Contact fingers join our drawout breaker to its cell. Two identical leaf springs, nested together, press on each finger; design the leaf. x is measured from the middle of the cluster's ring toward the cell, z outward from the cluster's axis.

The ring is 16 thick. Finger and leaves share a window in it, 10.8 wide, from z 9 to 18.5 at the middle of the ring's thickness; a draft of 2° widens it by 0.28 on every side toward each face. The finger's back is flat, at z 15, from x -32 to 48. Underneath, it bears on a fixed stud near x -23 and on the cell's stab near x 36. A stab going in lifts the finger by about 1.4 at x 42. The leaves react against the ring and must not slide out of it.

Racking may take 1,200 N over 24 fingers, so keep sliding friction under 50 N a finger. The leaves work in indoor air beside warm copper. Yearly need: 19,200.

At 19,200 a year this is a stamping: blanked along the strip's grain and formed on a multi-slide. Hard stainless 301 is springy as bought and needs no plating.

The strip is 0.8 thick. Two nested leaves take 1.73 of the 3.5 between the finger's back and the top of the window, so the finger can still rock. The width of 9.4 passes the 10.8 window.

The middle is a flat saddle that lies against the window's top. Just outside each face of the ring the leaf rises 1.3 into a hump, and the two humps keep it from sliding out.

The ends press at x -27 and 42, just beyond stud and stab. They are formed lower than they sit, so they press before a stab arrives, and their tips turn up off the finger.

The ring doesn't clamp the leaf, which bends over it between two feet 69 apart. If it bears at the ring's face, 34 from the foot at the stab, the 1.4 of lift adds about 3 x 193,000 x 0.8 x 1.4 / (2 x 34 x 69) = 138 MPa; if it bears further in, less. Each arm tapers outward, as bending is greatest near the ring.

The part in FreeCAD (millimetres):

```python
"""Finger spring. Two of these leaves nest on each finger: their saddles clip under the ring, and their ends press the finger on stud and stab."""

import math
import FreeCAD as App
import Part
from FreeCAD import Vector


def polar(radius, degrees, origin=(0, 0)):
    return (origin[0] + radius * math.cos(math.radians(degrees)), origin[1] + radius * math.sin(math.radians(degrees)))


def bearing(origin, point):
    return math.degrees(math.atan2(point[1] - origin[1], point[0] - origin[0]))


RING_WINDOW = (9, 18.5)
FINGER_W = 10
LEAF_T = 0.8


def outline(*points):
    """A polygon; a third number rounds that corner."""
    corners = []
    for before, point, after in zip(points[-1:] + points[:-1], points, points[1:] + points[:1]):
        corner = Vector(point[0], point[1], 0)
        if len(point) == 2:
            corners.append([corner])
            continue
        radius = point[2]
        back = (Vector(before[0], before[1], 0) - corner).normalize()
        ahead = (Vector(after[0], after[1], 0) - corner).normalize()
        inward = (back + ahead).normalize()
        angle = back.getAngle(ahead) / 2
        reach = radius / math.tan(angle)
        middle = corner + inward * (radius / math.sin(angle) - radius)
        corners.append([corner + back * reach, middle, corner + ahead * reach])

    edges = []
    for here, there in zip(corners, corners[1:] + corners[:1]):
        if len(here) == 3:
            edges.append(Part.Arc(*here).toShape())
        edges.append(Part.makeLine(here[-1], there[0]))
    return Part.Face(Part.Wire(edges))


def folded(thickness, *line, radius=None):
    """The section of bent sheet about its middle line; the inner radius is one thickness unless given."""
    ways = [bearing(a, b) for a, b in zip(line, line[1:])]
    faces = {1: [], -1: []}
    for point, before, after in zip(line, ways[:1] + ways, ways + ways[-1:]):
        turn = (after - before + 180) % 360 - 180
        for hand, face in faces.items():
            corner = polar(thickness / 2 / math.cos(math.radians(turn / 2)), before + turn / 2 + 90 * hand, point)
            face.append((*corner, (radius or thickness) + thickness * (turn * hand < 0)) if turn else corner)
    return outline(*faces[1], *faces[-1][::-1])


half, saddle, foot, hump = FINGER_W / 2 - 0.3, RING_WINDOW[1] - LEAF_T / 2, 16, 19.6

# The bent strip, a little wider than the leaf
section = folded(LEAF_T, (-31, 17.1), (-27, foot), (-10.4, hump), (-7.8, saddle), (7.8, saddle), (10.4, hump), (42, foot), (46, 17.3), radius=3.2)
section = section.rotated(Vector(0, 0, 0), Vector(1, 0, 0), 90).translated(Vector(0, -FINGER_W / 2, 0))
strip = section.extrude(Vector(0, FINGER_W, 0))

# The leaf's shape from above trims it
plan = outline((-30.8, -2.9, 2), (-10, -half), (10, -half), (45.8, -2.5, 2), (45.8, 2.5, 2), (10, half), (-10, half), (-30.8, 2.9, 2))
result = strip.common(plan.extrude(Vector(0, 0, 30)))
Part.show(result)
```
